Two of these, jammed against each other, set the end play of a worm shaft, and the outer one's face locates a handwheel.

- Shaft thread: M14 x 1.5.
- The first bears on a thrust washer, 15 x 21 mm, with up to 833 N.
- The handwheel's hub is clamped against the second. The two faces must be 14 mm apart within 0.1 mm, because a dial on that hub has only 0.3 mm of room at each end.
- Both sit inside bores, the smaller 26 mm, that are fitted after the nuts are set.
- They are tightened with open spanners.
- Oily surroundings.
- Two per product, 3,000 a year.

Bought thin nuts vary too much in height for this: with 0.3 mm at each end of the dial, the stack may drift only 0.1. So each nut is made 7 mm thick within 0.05.

Hexagon bar, 21 mm across flats, gives the spanner flats for nothing. Its corners measure 24.2 mm, which clears the 26 mm bore. The material is C45, blackened against rust.

One face and the thread are turned in the same chucking, so that face is square to the thread and the washer bears evenly. The nut is then turned round and faced to thickness. The corners are chamfered on both sides down to a 20.5 mm face, which covers nearly all of the washer, and the thread's mouths are opened to 15 mm so that it starts easily.

CAD program (FreeCAD, mm):

```python
"""Shaft nut. Faced to thickness, square to its thread."""

import math

import FreeCAD as App
import Part
from FreeCAD import Vector

BREAK = 0.5
JAM_THREAD = 14
JAM_T = 7
JAM_AF = 21
JAM_CHAMFER = (2, 1.2)


def turned(outline):
    """A body of revolution about Z, from its half section as (diameter, z)."""
    points = [Vector(d / 2, 0, z) for d, z in outline]
    profile = Part.Face(Part.makePolygon(points + [points[0]]))
    return profile.revolve(Vector(0, 0, 0), Vector(0, 0, 1), 360)


JAM_FACE_D = JAM_AF - BREAK
JAM_OUTSIDE = [(JAM_FACE_D, 0), (JAM_FACE_D + 2 * JAM_CHAMFER[0], JAM_CHAMFER[1]), (JAM_FACE_D + 2 * JAM_CHAMFER[0], JAM_T - JAM_CHAMFER[1]), (JAM_FACE_D, JAM_T)]

corner_radius = JAM_AF / 2 / math.cos(math.radians(30))
corners = [
    Vector(corner_radius * math.cos(math.radians(a)), corner_radius * math.sin(math.radians(a)), 0)
    for a in range(0, 360, 60)
]
hexagon = Part.Face(Part.makePolygon(corners + [corners[0]]))
nut = hexagon.extrude(Vector(0, 0, JAM_T))
nut = nut.common(turned([(JAM_THREAD + 1, 0), *JAM_OUTSIDE, (JAM_THREAD + 1, JAM_T), (JAM_THREAD, JAM_T - 0.5), (JAM_THREAD, 0.5)]))

result = nut
Part.show(result)
```
